Stacked 50 mm long on a 24.04 mm shaft with a keyway 5 wide and 1.5 deep, these sheets form the core of a ten-pole servo rotor that turns at up to 3,000 rpm and gives 8.92 N m at its peak. They carry two rows of ten magnets, each 14 wide, 25 long, flat below, 3.2 thick at the crown and 1.1 at the edges, with the crowns at radius 27.2 from the shaft's axis. The stator has twelve teeth, so the rotor would cog every 6 degrees unless one row stands 3 degrees round from the other; 500,000 sheets a year are wanted, from a single tool.

One tool has to give two rows that stand 3 degrees apart. I set the key 1.5 degrees off the centre of a magnet seat: a pack put on the shaft one way round leads by 1.5, and the same pack turned over lags by 1.5.

The sheet is 0.5 mm M400-50A from a progressive die. Ten flats lie 24 from the axis, which puts the 3.2 magnets' crowns at 27.2. Between the flats, low ridges reach radius 25.7 and hold each magnet sideways with 0.1 to spare, so no jig is needed for gluing.

The key is part of the sheet, 4.96 wide and 1.2 high. Peak torque presses it with 8.92/0.0114 = 782 N. Its flat flank, between the rounded corner and the bore, is about 0.64 high, so over 50 mm that is 24 MPa. The 24 mm bore is 0.04 tight on the shaft. Five half-sheared tabs, set under the ridges, lock the sheets into packs of 50, each 25 mm long. Tabs in every sheet would lock each pack to the next as well, so in every fiftieth the tool pierces the five places right through, 5 by 2.6, with punches that a counter brings in. That sheet takes its neighbour's tabs and has none of its own; the program draws the other 49.

The part in CadQuery (millimetres):

```python
"""Rotor lamination."""

import cadquery as cq

SHEET = 0.5
LOCK_L, LOCK_W, LOCK_H, LOCK_FIT = 5, 2.6, 0.25, 0.02  # half-sheared tabs, which the die presses into the next sheet's pits: they locate, clock and hold it
POLES = 10
STAGGER = 3
CORE_D, CORE_FLAT, CORE_BORE, CORE_LOCK_R = 51.4, 24, 24, 22
TAB_H = 1.2
TAB_PLAY = 0.04
MAGNET_W = 14
MAGNET_T = 3.2
KEY_W = 5

CORE_LOCKS = (CORE_LOCK_R, STAGGER / 2 + 180 / POLES, 360, POLES // 2)  # every fiftieth sheet, which ends a pack, is pierced right through here instead

key = (
    cq.Workplane("XY")
    .box(2 * TAB_H, KEY_W - TAB_PLAY, SHEET, centered=(True, True, False))
    .edges("|Z")
    .fillet(0.3)
    .translate((CORE_BORE / 2, 0, 0))
)

tabs = (
    cq.Workplane("XY", origin=(0, 0, SHEET))
    .polarArray(*CORE_LOCKS)
    .rect(LOCK_W + LOCK_FIT, LOCK_L + LOCK_FIT)
    .extrude(LOCK_H)
)

pits = cq.Workplane("XY").polarArray(*CORE_LOCKS).rect(LOCK_W, LOCK_L).extrude(LOCK_H)

sheet = (
    cq.Workplane("XY")
    .circle(CORE_D / 2)
    .circle(CORE_BORE / 2)
    .extrude(SHEET)
    .polarArray(CORE_FLAT + MAGNET_T / 2, STAGGER / 2, 360, POLES)
    .rect(MAGNET_T, MAGNET_W + 0.1)
    .cutBlind(SHEET)
    .union(key)
    .cut(pits)
    .union(tabs)
)

result = sheet
```
